This plate carries a server heat sink and pulls it onto the processor. Datum: centre of its underside, x along the airflow, mm.
- Steel collars (knurled shank 7.1, shoulder 7.8) press in at (40.5, -40), (-40.5, 40) and (0, ±38.5). Steady load is 450 N on each of the middle pair, 1,700 N at worst on any one.
- Sleeves of 7.6 and 6.6 pass through at (40.5, 40) and (-40.5, -40).
- M3 screws enter from above at (-21, ±39.5).
- Snap hooks grip edges at (45, -39) and (-45, 39).
- A 70 x 50 contact plate, corners R4, sinks 0.5 into the underside.
- Three heat-pipe legs, 8 x 2.8, lie above that plate with 0.1 of solder over and under. They run at y = -8.2, 0 and 8.2, end at x = -11, and turn off along x = 12.5 (to -y), 27.7 and 19.5 (to +y). Centreline radii are 18, 26.2 and 18. They bend up from y = ±27.5, at a centreline radius of 12, and stand upright at y = ±39.5.
- Fins are soldered on top.
- Socket springs need 1.5 of height under the outer 3 mm at x = 0.

Footprint 105 x 105; 50,000 a year.

The stack of parts sets the thickness: 0.5 of recess, 2.8 of pipe and two 0.1 solder gaps make 3.5 mm. The plate is 6061-T6 aluminium. A collar's shoulder bears on 8.2 mm², so 1,700 N gives 207 MPa against a yield of 276.

At 92 mm square it closes round all the collar holes, though only 1.0 mm remains beside the two hook notches. Collar holes are 7.0, for a 0.1 press fit. Sleeve holes are 8 and 7.

The pipes lie in one branching slot, 0.3 wider than the legs on each side. It stops at x = -11.5, so the front of the plate stays whole against bending. The recess has 0.3 of play round the contact plate, and reliefs 1.7 high clear the springs.

Outline and slot are blanked together, which asks for rounded corners. Recess, reliefs and threads are then cut from below in one set-up. Nickel plating lets solder wet the aluminium.

CAD program (CadQuery, mm):

```python
"""Base plate."""

from math import radians, tan
import cadquery as cq

BASE, BASE_T, BASE_CHAMFER = 92, 3.5, 4
BASE_R = 1.5  # corners rounded for the blanking punch
NOTCH_DEEP, NOTCH_Y = 1, 35.5  # edge notches for the carrier's hooks
RELIEF_W, RELIEF_H = 8.5, 1.7  # under the edges at y = ±46, over the socket's leaf springs
RELIEF_DEEP, RELIEF_R = 3, 2
CORNER_X, CORNER_Y, MIDDLE_Y = 40.5, 40, 38.5  # LGA 3647 square mount: M4 studs and guide posts
NUTS = [(CORNER_X, -CORNER_Y), (-CORNER_X, CORNER_Y), (0, MIDDLE_Y), (0, -MIDDLE_Y)]
POSTS = [(CORNER_X, CORNER_Y, 8), (-CORNER_X, -CORNER_Y, 7)]  # x, y, hole: a large and a small guide post key the cooler
SCREW_D, SCREW_X, SCREW_Y = 3, -21, 39.5
SCREWS = [(SCREW_X, -SCREW_Y), (SCREW_X, SCREW_Y)]
PLATE_L = 70
PLATE_W = 50
PLATE_R = 4
RECESS, RECESS_PLAY = 0.5, 0.3
PIPE_Y = 39.5
FLAT_W = 8
FLAT_PITCH = 8.2
FLAT_BEND = 18
FLAT_PLAY = 0.3
FLAT_END, SEAL_L = -7, 4  # the legs end over the die, so that the base is whole in front of them; swaged and sealed there
FRONT_PIPE = (-1, 12.5, 36.5, 12.5, -FLAT_PITCH)
HIGH_PIPE = (1, 21.5, 47, 19.5, FLAT_PITCH)
REAR_PIPE = (1, 26.5, 29, HIGH_PIPE[3] + FLAT_PITCH, 0)
TURN_Y = FLAT_PITCH + FLAT_BEND
COLLAR_HOLE = 7


def rounded(corners):
    """A prism as thick as the base from corners (x, y, radius)."""
    body = cq.Workplane("XY").polyline([(x, y) for x, y, _ in corners]).close().extrude(BASE_T)
    for x, y, radius in corners:
        body = body.edges("|Z").edges(cq.selectors.NearestToPointSelector((x, y, BASE_T / 2))).fillet(radius)
    return body


def base_outline():
    h = BASE / 2
    half = [(h - BASE_CHAMFER, -h, BASE_R), (h - NOTCH_DEEP, BASE_CHAMFER - NOTCH_DEEP - h, BASE_R), (h - NOTCH_DEEP, -NOTCH_Y, 0.4), (h, -NOTCH_Y, 0.4), (h, h, BASE_R)]
    return half + [(-x, -y, r) for x, y, r in half]


def pipe_window():
    """The branching slot in which the pipes' flat legs lie."""
    w, end, tip, r = FLAT_W / 2 + FLAT_PLAY, PIPE_Y - 2, FLAT_END - SEAL_L - 0.5, 2
    front, high, rear, run = FRONT_PIPE[3], HIGH_PIPE[3], REAR_PIPE[3], FLAT_PITCH + w
    small, large, slope = FLAT_BEND + w, TURN_Y + w, tan(radians(30))
    y0, y1 = small * tan(radians(22.5)) - TURN_Y, TURN_Y - large * slope
    fork = (front + w + y0 - y1 + slope * (rear + w)) / (1 + slope)
    return [(tip, -run, r), (front - w, -run, FLAT_BEND - w), (front - w, -end, r), (front + w, -end, r), (front + w, y0, small), (fork, front + w + y0 - fork, r),
            (rear + w, y1, large), (rear + w, end, r), (high - w, end, r), (high - w, run, FLAT_BEND - w), (tip, run, r)]


base = rounded(base_outline()).cut(rounded(pipe_window()))
for places, d in ((NUTS, COLLAR_HOLE), (SCREWS, SCREW_D), *(([(x, y)], hole) for x, y, hole in POSTS)):
    base = base.cut(cq.Workplane("XY").pushPoints(places).circle(d / 2).extrude(BASE_T))

recess = (
    cq.Workplane("XY")
    .rect(PLATE_L + 2 * RECESS_PLAY, PLATE_W + 2 * RECESS_PLAY)
    .extrude(RECESS)
    .edges("|Z")
    .fillet(PLATE_R + RECESS_PLAY)
)
reliefs = (
    cq.Workplane("XY")
    .pushPoints([(0, -BASE / 2), (0, BASE / 2)])
    .rect(RELIEF_W, 2 * RELIEF_DEEP)
    .extrude(RELIEF_H)
    .edges("|Z")
    .fillet(RELIEF_R)
)

result = base.cut(recess).cut(reliefs)
```
